The pinion of a robot's wrist motor runs in gearbox oil. It wears before the motor does, so a workshop must be able to pull it off and fit another.

- Teeth: 14, straight, module 1.5, 20°, profile shift +0.3, tips 24 mm across. The mating face is 15 mm long and ends at the pinion's tip. Call the tip 0.
- The motor's shaft ends in a stub 22.04 mm across (js5). The stub's end lies at 46.5, and a shoulder with a 2 mm fillet at 75.5. The stub's end is tapped M6, 17 mm deep.
- A 4 mm pin across the axis at 50.5 runs into a slot in the stub and fixes the angle.
- A seal for a 28 mm shaft is slipped on over the finished pinion.
- The gearbox leaves 30 mm clear across.
- Load: 22 N m at peak, a tooth force of 2,230 N. The joint to the stub must hold it without the pin.
- 10,000 a year, plus spares.

Small teeth under 2,230 N want a hard skin over a tough core, so this is 16MnCr5, case hardened after hobbing. The root stress at peak is about 2,095 / (15 × 1.5) × 4.5 = 420 MPa.

The socket is 22 mm and ground, so the stub sits 0.04 mm tight, and its floor stops the pinion. At the loosest fit the joint holds about 107 N m. The sleeve is 27 mm outside: that leaves a 2.5 mm wall and still lets the 28 mm seal pass. Its mouth ends 1.5 mm short of the shoulder and is chamfered, to stay clear of the fillet.

In front the body drops to 24 mm, level with the tooth tips. The hob can then run out over the neck, about 12 mm behind the full teeth, without meeting a shoulder. A 6.8 mm hole runs from tip to socket; its first 16 mm are tapped M8 for a puller, and a stud through it can draw a new pinion on, with two short pins beside the stud in place of the long one.

CAD program (FreeCAD, mm):

```python
"""Pinion. Its axis is Z: the tip, which the brief calls 0, lies at Z-93, and Z rises toward the motor."""

import FreeCAD as App
import Part
from FreeCAD import Vector
from math import acos, cos, degrees, pi, radians, sin, tan

TIP_Z = -93
PINION_STEP_Z = -51
PINION_BACK_Z = -19
LEAD_IN = 0.5
TAP_DRILL = {3: 2.5, 4: 3.3, 5: 4.2, 6: 5, 8: 6.8}
STUB_D = 22
STUB_Z = -46.5
MODULE, PINION_TEETH, PRESSURE_ANGLE, SHIFT, BACKLASH = 1.5, 14, 20, 0.3, 0.08  # shifted against undercut
PINION_D = 24  # the tips are topped to the shank
SLEEVE_D = 27
TOOTH_L, HOB_R = 15, 24.5
SOCKET_FILLET = 1
PULLER_THREAD = (8, 16)
CROSS_PIN, CROSS_PIN_Z = (4, 26), -42.5


def polar(r, angle):
    return r * cos(radians(angle)), r * sin(radians(angle))


def half_section(points):
    """A closed profile of (diameter, z) points, to be revolved about Z."""
    corners = [Vector(d / 2, 0, z) for d, z in points]
    return Part.Face(Part.makePolygon(corners + corners[:1]))


PINION_OUTSIDE = [(PINION_D - 2, TIP_Z), (PINION_D, TIP_Z + 1), (PINION_D, PINION_STEP_Z),
                  (SLEEVE_D, PINION_STEP_Z + 1.5), (SLEEVE_D, PINION_BACK_Z - LEAD_IN), (SLEEVE_D - 2 * LEAD_IN, PINION_BACK_Z)]
PINION_SOCKET = [(STUB_D + 2 * LEAD_IN, PINION_BACK_Z), (STUB_D, PINION_BACK_Z - 1), (STUB_D, STUB_Z)]
PULLER_MOUTH_D = 10
PITCH_R = MODULE * PINION_TEETH / 2
BASE_R, ROOT_R = PITCH_R * cos(radians(PRESSURE_ANGLE)), PITCH_R - (1.25 - SHIFT) * MODULE
GAP_W = MODULE * (pi / 2 - 2 * SHIFT * tan(radians(PRESSURE_ANGLE))) + BACKLASH
GAP_ANGLES = [(k + 0.5) * 360 / PINION_TEETH for k in range(PINION_TEETH)]
TOOTH_END_Z = TIP_Z + TOOTH_L


def flank_point(r):
    """The point at radius r on one flank of the gap about +X: an involute, radial under the base circle."""
    involute = lambda a: tan(a) - a
    return polar(r, degrees(GAP_W / 2 / PITCH_R + involute(acos(min(BASE_R / r, 1))) - involute(radians(PRESSURE_ANGLE))))


def tooth_gap():
    """The space between two teeth, drawn at the end of the teeth."""
    top_r = PINION_D / 2 + 0.3
    radii = [BASE_R + (top_r - BASE_R) * k / 5 for k in range(6)]
    left, right = [[Vector(x, side * y, TOOTH_END_Z) for x, y in map(flank_point, radii)] for side in (1, -1)]
    x, y = flank_point(ROOT_R)
    flanks = []
    for points in (left, right):
        curve = Part.BSplineCurve()
        curve.interpolate(points)
        flanks.append(curve.toShape())
    top = Part.makeLine(left[-1], right[-1])
    root = Part.makePolygon([right[0], Vector(x, -y, TOOTH_END_Z), Vector(x, y, TOOTH_END_Z), left[0]])
    return Part.Face(Part.Wire([flanks[0], top, flanks[1], *root.Edges]))


def make_pinion():
    # one gap, and the hob's run-out behind it
    gap = tooth_gap()
    run_out = gap.revolve(Vector(ROOT_R + HOB_R, 0, TOOTH_END_Z), Vector(0, 1, 0), 40)
    cutter = gap.extrude(Vector(0, 0, -TOOTH_L)).fuse(run_out)

    size, tapped = PULLER_THREAD
    puller = [(TAP_DRILL[size], STUB_Z), (TAP_DRILL[size], TIP_Z + tapped), (size, TIP_Z + tapped), (size, TIP_Z + 1), (PULLER_MOUTH_D, TIP_Z)]
    section = half_section([*PINION_OUTSIDE, *PINION_SOCKET, *puller])
    section.rotate(Vector(), Vector(0, 0, 1), GAP_ANGLES[0])  # keeps the seam off the teeth
    pinion = section.revolve(Vector(), Vector(0, 0, 1), 360)
    socket_floor = [e for e in pinion.Edges
                    if isinstance(e.Curve, Part.Circle)
                    and abs(e.Curve.Radius - STUB_D / 2) < 1e-4
                    and abs(e.Curve.Center.z - STUB_Z) < 1e-4]
    pinion = pinion.makeFillet(SOCKET_FILLET, socket_floor)

    gaps = [cutter.rotated(Vector(), Vector(0, 0, 1), angle) for angle in GAP_ANGLES]
    cross_pin = Part.makeCylinder(CROSS_PIN[0] / 2, 2 * SLEEVE_D, Vector(0, -SLEEVE_D, CROSS_PIN_Z), Vector(0, 1, 0))
    return pinion.cut([*gaps, cross_pin])


result = make_pinion()
Part.show(result)
```
